Front shell of a toy robot's torso, carrying head, arms and electronics. Heights are from the floor, widths from the midplane, depths forward from the seam with the back shell. All in mm.

- Neck: upright journal 14.2 at height 262, with a 15 friction ring and a 21 flange below.
- Shoulder hubs: 15, flange 20 × 2. Axes leave the torso 49 out, 251 up, rising 15°; the flange's inner face is 4.3 inside that point.
- Back's screw sockets: 33.5 out, 263 up, reaching 4 forward.
- Waist lugs: 1.6 thick on the seam, holes 41.5 out, 228 up.
- Main board: holes 25 out, 214 and 243 up, face at 12.
- Sensor holder: holes 14.5 out, 211 up, face at 21.1. Three tubes, 7.9, 9.1 and 7.9, 12 apart at 222.5, end at 35.3.
- Keys: hexagon 12.6 across corners at 201.5, seat 26; emblem 7.4 high, 11.4 wide at the top and 8.8 at the foot, at 233.5, seat 31.

Coloured trims will follow your pockets. The robot, up to 7 N, gets lifted by its head. 100,000 a year.

Everything here faces either the seam or the front, so the shell can leave a plain two-plate mould. I make it in ABS, injection moulded and parted on the seam, with 2 mm walls.

Neck and hubs need bearings that open at the seam. The neck's half seat is 14.5 mm, which squeezes the 15 mm ring by 0.25 mm a side. The wall rests on the flange, so lifting by the head loads the wall directly. Each hub gets a 15.3 mm half seat. A 1.4 mm rib stands 0.3 mm behind its flange, so the hub can't slide inward.

Boards, holder and back screw to posts at the given levels; the two by the neck enter the back's sockets by 1 mm. The posts are cored, so that the face doesn't sink over them. Each key slides in a short guide that grows from the front wall and ends at the key's seat. The tube holes leave 0.3 mm of play. Pockets for the trims are 0.7 mm deep and leave 1.3 mm of wall.

The part in build123d (millimetres):

```python
"""Chest, lying on its seam: X is the width from the midplane, Y the height above the floor, Z the depth forward from the seam."""

from functools import cache
from math import acos, atan2, copysign, cos, degrees, dist, hypot, radians, sin, sqrt, tan
from build123d import *

NECK_Z = 262
SHOULDER_X = 49
SHOULDER_Z = 251
SHOULDER_TILT = 15
WALL = 2
RIB = 1.4
DRAFT = 1
CORE_DRAFT = 0.6
LIP = 1.2
SCREW = dict(d=2.6, head=4.9, high=2.15, pilot=2.08, post=5.2, clear=2.9, well=5.6)
SMALL = dict(d=2.2, head=4.2, high=1.8, pilot=1.76, post=4.2, clear=2.4, well=4.8)
SPIGOT = 1
LUG = 1.6
PILOT_DRAFT = 0.5
PILOT_MOST = 10
INLAY_SUNK = 0.7
PEG_D = 2.4
JOURNAL_D = 14.2
TORSO = [(178, -29.4, 29.4, 21.5, 21.5, 0.45), (183, -31, 31, 23, 23, 0.42), (190, -37, 37, 26.3, 26.3, 0.36), (198, -42.3, 42.3, 29.6, 29.6, 0.32),
         (207, -45.4, 45.4, 32.3, 32.3, 0.3), (216, -47, 47, 34, 34, 0.3), (224, -50.6, 50.6, 34.8, 34.5, 0.3), (232, -55.4, 55.4, 34.8, 34, 0.32),
         (244, -58.5, 58.5, 33.3, 32.5, 0.36), (257, -58, 58, 29.5, 29, 0.42), (267, -55, 55, 24.5, 24, 0.46), (275, -50, 50, 18, 18, 0.46)]
TORSO_TOP = [(13, NECK_Z), (20, 264.6), (25, 270.3), (43.2, 272.6)]
GATE_X = 54.2  # a flat for the gate on the torso's widest corner, under the shoulder cap
BIB = [(5, 183), (13.4, 185.8), (20.4, 192), (24, 201), (35, 209), (49, 219)]
BACK_BIB = [(19, 183), (23, 189), (26.5, 201), (35, 209), (49, 219)]
SHIELD = [(2.5, 193.6), (7, 195.6), (11.4, 200.8), (16, 210.5), (18.6, 221), (18.4, 226.2), (8.4, 228.6)]
TRIM = [(7.6, 235), (19, 229.8), (30.5, 247), (41, 249.5), (39.8, 267.8), (32, 267.8), (16, 238), (9.8, 239)]
COLLAR = [(7, 242.3), (11.5, 245.5), (20.8, 261.6), (18.4, 262.2), (14, 255.5), (6, 251.6)]
GORGET = [(5.6, 253), (12.6, 256.4), (15.4, 260)]
TRIM_PEGS, COLLAR_PEGS = [(35.5, 255), (19, 236)], [(-6, 247), (6, 247)]
SENSOR_Z = 222.5
SENSOR_PITCH = 12
SENSOR_D = 8
RECEIVER_D = 9.2
BUTTON_Z, BUTTON_D, EMBLEM_Z = 201.5, 12.6, 233.5
EMBLEM = [(4.4, -3.7), (5.7, 3.7)]
BUTTON_SEAT = 26
EMBLEM_SEAT = 31
SENSOR_BOARD_Y = 19.5
SENSOR_SCREWS = [(-14.5, 211), (14.5, 211)]
MAIN_Y = 12
MAIN_SCREWS = [(-25, 214), (25, 214), (-25, 243), (25, 243)]
NECK_SCREWS, WAIST_SCREWS = [(-33.5, 263), (33.5, 263)], [(-41.5, 228), (41.5, 228)]
HUB_D = 15
HUB_IN = -12.6
HUB_FLANGE_AT = -4.3


def both(points):
    """A symmetric outline from its right half, given from bottom to top."""
    return [*points, *[(-x, y) for x, y in reversed(points) if x]]


def flipped(points):
    return [(-x, y) for x, y in reversed(points)]


def oblong(width, height, x=0, y=0):
    return [(x + a * width / 2, y + b * height / 2) for a, b in ((-1, -1), (1, -1), (1, 1), (-1, 1))]


def polar(r, angle, x=0, y=0):
    return x + r * cos(radians(angle)), y + r * sin(radians(angle))


def grown(points, by):
    """The counter-clockwise polygon with each side moved outward."""
    out = []
    for p, q, r in zip([points[-1], *points], points, [*points[1:], points[0]]):
        a, b = ((Vector(*t) - Vector(*s)).normalized() for s, t in ((p, q), (q, r)))
        out.append((q[0] + by * (a.Y + b.Y) / (1 + a.dot(b)), q[1] - by * (a.X + b.X) / (1 + a.dot(b))))
    return out


def outline(points, z, radius=0):
    """A closed polygon at height z, its corners rounded as far as its sides allow."""
    if not radius:
        return Wire.make_polygon([(x, y, z) for x, y in points])
    corners, arcs = [Vector(x, y, z) for x, y in points], []
    for p, q, r in zip([corners[-1], *corners], corners, [*corners[1:], corners[0]]):
        a, b = (p - q).normalized(), (r - q).normalized()
        run = min(radius / tan(acos(a.dot(b)) / 2), 0.42 * (p - q).length, 0.42 * (r - q).length)
        arcs.append(Edge.make_tangent_arc(q + a * run, -a, q + b * run))
    return Wire([e for arc, after in zip(arcs, [*arcs[1:], arcs[0]]) for e in (arc, Edge.make_line(arc @ 1, after @ 0))])


def prism(points, z0, z1, draft=0, radius=0):
    """The outline at z0, carried to z1; a positive draft narrows it on the way."""
    if not draft:
        return Solid.extrude(Face(outline(points, z0, radius)), (0, 0, z1 - z0))
    return Solid.make_loft([outline(points, z0, radius), outline(grown(points, -abs(z1 - z0) * tan(radians(draft))), z1, radius)], ruled=True)


def block(x0, x1, y0, y1, z0, z1, draft=0):
    return prism(oblong(abs(x1 - x0), abs(y1 - y0), (x0 + x1) / 2, (y0 + y1) / 2), z0, z1, draft)


def peg(at, d, z0, z1, draft=0):
    """A round peg of diameter d at z0; a positive draft narrows it toward z1."""
    place, end = Plane((*at, z0), z_dir=(0, 0, z1 - z0)), d - 2 * abs(z1 - z0) * tan(radians(draft))
    return Solid.make_cone(d / 2, end / 2, abs(z1 - z0), place) if draft else Solid.make_cylinder(d / 2, abs(z1 - z0), place)


def along(p, q):
    """The place on the seam at p whose X points to q."""
    return Pos(*p) * Rot(0, 0, degrees(atan2(q[1] - p[1], q[0] - p[0])))


def notch(p, q, d):
    """The seat for a journal of diameter d that lies on the seam; it runs straight on through the lip."""
    r, low = d / 2, -LIP - 1
    edges = [Edge.make_three_point_arc((0, -r, 0), (0, 0, r), (0, r, 0)), *Wire.make_polygon([(0, r, 0), (0, r, low), (0, -r, low), (0, -r, 0)],
                                                                                             close=False).edges()]
    return along(p, q) * Solid.extrude(Face(Wire(edges)), (dist(p, q), 0, 0))


def smooth(rows, count=300):
    """Many rows on curves that pass through the given ones without overshooting them."""
    steps = [hypot(b[0] - a[0], max(abs(v - u) for u, v in zip(a[1:5], b[1:5]))) for a, b in zip(rows, rows[1:])]
    rates = [[(v - u) / h for u, v in zip(a, b)] for a, b, h in zip(rows, rows[1:], steps)]
    slopes = [rates[0], *([2 * p * q / (p + q) if p * q > 0 else 0 for p, q in zip(a, b)] for a, b in zip(rates, rates[1:])), rates[-1]]
    out = []
    for i in range(count + 1):
        s, k = i * sum(steps) / count, 0
        while k < len(steps) - 1 and s > steps[k]:
            s, k = s - steps[k], k + 1
        t, h = s / steps[k], steps[k]
        out.append([(1 + 2 * t) * (1 - t) ** 2 * a + t * (1 - t) ** 2 * h * p + t * t * (3 - 2 * t) * b + t * t * (t - 1) * h * q
                    for a, b, p, q in zip(rows[k], rows[k + 1], slopes[k], slopes[k + 1])])
    return out


def arch(station, lo, hi, crown, full, lean, across):
    """One section of a half skin: an arch from lo to hi that leaves the seam with draft."""
    poles = [(a + (c - a) * full, b + (d - b) * full) for a, b, c, d in ((1, 0, 1, 0), (1, 0.45, 1, 1), (0.77, 0.9, 1, 1.02), (0.3, 1.17, 0.95, 1.02))]
    rise = crown * 64 / (7 * poles[1][1] + 21 * poles[2][1] + 35 * poles[3][1])
    half = [(a * ((hi - lo) / 2 - b * rise * tan(radians(1.5 * DRAFT))), b * rise) for a, b in poles]
    points = [((lo + hi) / 2 + a, station + lean * z, z) for a, z in [*[(-a, z) for a, z in half], *reversed(half)]]
    return Edge.make_bezier(*[(y, x, z) if across else (x, y, z) for x, y, z in points])


def skin(rows, inset, first=True, across=False):
    """Half of a sculpted body, lofted along Y (across: along X) and shrunk all round by inset; its end faces have draft."""
    fine, count, arches = smooth(rows), min(2 * len(rows) + 1, 19), []
    start, end = rows[0][0], rows[-1][0]
    for i in range(count):
        row = fine[round(i * (len(fine) - 1) / (count - 1))]
        share = (row[0] - start) / (end - start)
        station = row[0] + inset * (1 - 2 * share)
        near = [(r, copysign(sqrt(inset ** 2 - (r[0] - station) ** 2), inset)) for r in fine if abs(r[0] - station) < abs(inset)] or [(row, 0)]
        if inset < 0 and i in (0, count - 1):
            near = [(row, inset / 2)]
        inward, outward = (min, max) if inset > 0 else (max, min)
        lo, hi = outward(r[1] + t for r, t in near), inward(r[2] - t for r, t in near)
        crown = inward(r[3 if first else 4] - t for r, t in near)
        arches.append(arch(station, lo, hi, crown, row[5], (1 - 2 * share) * tan(radians(DRAFT)), across))
    top = Shell.make_loft([Wire([a]) for a in arches]).face()
    edges = top.edges().sort_by(lambda e: (e @ 0.5).Z)
    chords = [Edge.make_line(e @ 0, e @ 1) for e in edges[2:]]
    solid = Solid(Shell([top, Face(Wire([*edges[:2], *chords])), *[Face(Wire([e, c])) for e, c in zip(edges[2:], chords)]]))
    return solid.fix()


def footprint(solid):
    """The face on which a half skin lies on the seam."""
    edges = [e for f in solid.faces() if f.geom_type == GeomType.PLANE and abs(f.center().Z) < 1e-4 for e in f.edges()]
    return Face(Wire([e for e in edges if edges.count(e) == 1]))


def shell(form, first, outer=None, room=None):
    """A half shell of even wall from form(inset, first). The first half has a rebate round its rim, the second the lip that enters it."""
    room = room or form(WALL, first)
    hollow = (outer or form(0, first)).cut(room)
    if first:
        return hollow.cut(Solid.extrude(footprint(form(WALL / 2, first)), (0, 0, LIP + 0.2)))
    rim = Face(footprint(form(WALL / 2 + 0.08, first)).outer_wire(), [footprint(room).outer_wire()])
    return hollow.fuse(Solid.extrude(rim, (0, 0, -LIP)), glue=True)


def inside(form, first, *features):
    """Posts and ribs, ended in the middle of the wall that they grow from."""
    beyond = block(-400, 400, -400, 400, 0, 100).cut(form(WALL / 2 - 0.15, first))
    return [s for feature in features for s in feature.cut(beyond).solids()]


def post(at, level=0, size=SCREW, spigot=SPIGOT):
    """A screw post that ends at level, and goes on into its well's socket; it is cored down to the wall, so that the skin doesn't sink."""
    mouth = level - spigot
    return peg(at, size["post"], mouth, 50, -CORE_DRAFT).cut(peg(at, size["pilot"] + 0.1, mouth, mouth + PILOT_MOST * size["pilot"], PILOT_DRAFT))


def embossed(points, rows, high, bevel=1.2):
    """A raised panel on a skin, its sides sloping out to it."""
    sides = [(Vector(*p), Vector(*q), 1 + int(dist(p, q) / 9)) for p, q in zip(points, [*points[1:], points[0]])]
    top = [tuple(p + (q - p) * k / count)[:2] for p, q, count in sides for k in range(count)]
    foot, raised = grown(top, bevel), skin(rows, -high)
    rings = [[(x, y, max(p.Z for p, _ in body.find_intersection_points(Axis((x, y, 0), (0, 0, 1)))) + more) for x, y in ring]
             for ring, body, more in ((foot, skin(rows, 0), -0.3), (top, raised, 0.25))]
    low, high = min(z for *_, z in rings[0]) - 1, max(z for *_, z in rings[1]) + 9
    return Solid.make_loft([outline(grown(foot, 0.15), low), *map(Wire.make_polygon, rings), outline(grown(top, -0.3), high)], ruled=True) & raised


def inlay_pocket(points, rows, pegs, z0, radius=0):
    return [prism(grown(points, 0.1), z0, 48, -0.2, radius).cut(skin(rows, INLAY_SUNK)), *[peg(at, PEG_D + 0.1, z0, 48) for at in pegs]]


SHOULDER = Pos(SHOULDER_X, SHOULDER_Z) * Rot(0, 0, SHOULDER_TILT)  # on the seam of the torso


def shoulder_point(out, up=0):
    return tuple((SHOULDER * Pos(out, up)).position)[:2]


@cache
def torso_form(inset, first):
    edge = [(shoulder_point(0, -90)), shoulder_point(0, 22.4), *reversed(TORSO_TOP[:-1])]
    return skin(TORSO, inset, first) & prism(grown(both(edge), -inset), 0, 45, DRAFT)


def torso_half(first, outer, room=None):
    """The shell with its neck and shoulder bearings, cut away over the flanks. In the back, a rib across each flange's groove ends the hub's swing."""
    edge = BIB if first else BACK_BIB
    keep = prism(both([*edge, (75, 238), (75, 290)]), -3, 50, DRAFT, 9)
    thrust = SHOULDER * block(HUB_FLANGE_AT - 0.3 - RIB, HUB_FLANGE_AT - 0.3, -12, 12, LIP + 0.3, 40, -CORE_DRAFT)
    swing_stop = SHOULDER * block(HUB_FLANGE_AT - 0.3 - RIB / 2, -0.75 * WALL, -RIB / 2, RIB / 2, HUB_D / 2 - 1, 40, -CORE_DRAFT)
    ribs = [thrust] if first else [thrust, swing_stop]
    seat = SHOULDER * notch((HUB_IN, 0), (3, 0), HUB_D + 0.3)
    with BuildPart() as half:
        add(shell(torso_form, first, outer, room))
        add(keep, mode=Mode.INTERSECT)
        add([block(s * GATE_X, s * (GATE_X + 5), BIB[-1][1], SHOULDER_Z, 0, 20, -DRAFT) for s in (1, -1)], mode=Mode.SUBTRACT)
        add(inside(torso_form, first, *ribs, *[rib.mirror(Plane.YZ) for rib in ribs]))
        add([seat, seat.mirror(Plane.YZ), notch((0, NECK_Z + 2), (0, NECK_Z - 4), JOURNAL_D + 0.3)], mode=Mode.SUBTRACT)
    return half.part


def button_outline():
    return [polar(BUTTON_D / 2, a) for a in range(0, 360, 60)]


def moved(points, x, y):
    return [(a + x, b + y) for a, b in points]


@cache
def make_chest():
    keys = [(moved(button_outline(), 0, BUTTON_Z), BUTTON_SEAT), (moved(both(EMBLEM), 0, EMBLEM_Z), EMBLEM_SEAT)]
    with BuildPart() as outer:
        add(torso_form(0, True))
        add(embossed(both(SHIELD), TORSO, 1, 1.5))
        add(embossed(both(GORGET), TORSO, 1, 0.8))
    with BuildPart() as chest:
        add(torso_half(True, outer.part))
        add(inside(torso_form, True, *[post(at, 4) for at in NECK_SCREWS], *[post(at, LUG, spigot=0) for at in WAIST_SCREWS],
                   *[post(at, MAIN_Y, SMALL, 0) for at in MAIN_SCREWS], *[post(at, SENSOR_BOARD_Y + LUG, SMALL, 0) for at in SENSOR_SCREWS],
                   *[prism(grown(key, 1.4), seat, 45, -CORE_DRAFT) for key, seat in keys]))
        add([prism(grown(key, 0.25), seat - 1, 45, CORE_DRAFT) for key, seat in keys], mode=Mode.SUBTRACT)
        add([peg((k * SENSOR_PITCH, SENSOR_Z), (SENSOR_D if k else RECEIVER_D) + 0.4, 25, 45, CORE_DRAFT) for k in (-1, 0, 1)], mode=Mode.SUBTRACT)
        for points, pegs in ((TRIM, TRIM_PEGS), (flipped(TRIM), flipped(TRIM_PEGS)), (both(COLLAR), COLLAR_PEGS)):
            add(inlay_pocket(points, TORSO, pegs, 16), mode=Mode.SUBTRACT)
    return chest.part


result = make_chest()
```
